Two rubber strips on a mortar conveyor, a seal and a scraper, are held along their length by a rigid strip screwed over them. One design should serve both places.

- The rubber is 5 mm thick and at least 548 mm long.
- M6 fixings stand at the middle and 220 mm to each side.
- At the seal, side skirts leave 544 mm between them.
- The moving belt curves away in front of the seal. Beside the fixings, keep within 10 mm above and below their line.
- Fresh mortar can press on the strip with 7 kPa if it gets behind the rubber.
- Wet, alkaline and gritty.
- 600 a year.

The bar has to stay straight between fixings 220 mm apart, or the rubber lifts there. At 16 mm wide, which leaves 2 mm of the room above and below, 7 kPa is 0.11 N per mm. A 3 mm steel bar then bows about 0.45 mm between two screws. At 1.5 mm thick it would bow eight times as much and open the joint.

The length is 540 mm, which leaves 2 mm to each skirt and takes the clamping 50 mm past the outer fixings. Three 6.6 mm holes lie on the centre line, so the bar fits either way up and in both places.

It is laser cut from S235 sheet with its holes, then zinc plated. There are no bends.

The part in build123d (millimetres):

```python
"""Clamp bar."""

from build123d import *

CLEAR = {3: 3.4, 4: 4.5, 5: 5.5, 6: 6.6, 8: 9, 10: 11, 12: 13, 16: 18}  # ISO 273 clearance holes
STRIP_SCREW_X = (-220, 0, 220)
CLAMP_BAR = (540, 16, 3)


def holed_strip(length, height, thickness, holes_up):
    with BuildPart() as strip:
        with BuildSketch():
            Rectangle(length, height, align=(Align.CENTER, Align.MIN))
            with Locations(*[(x, holes_up) for x in STRIP_SCREW_X]):
                Circle(CLEAR[6] / 2, mode=Mode.SUBTRACT)
        extrude(amount=thickness)
    return strip.part


result = holed_strip(*CLAMP_BAR, CLAMP_BAR[1] / 2)
```
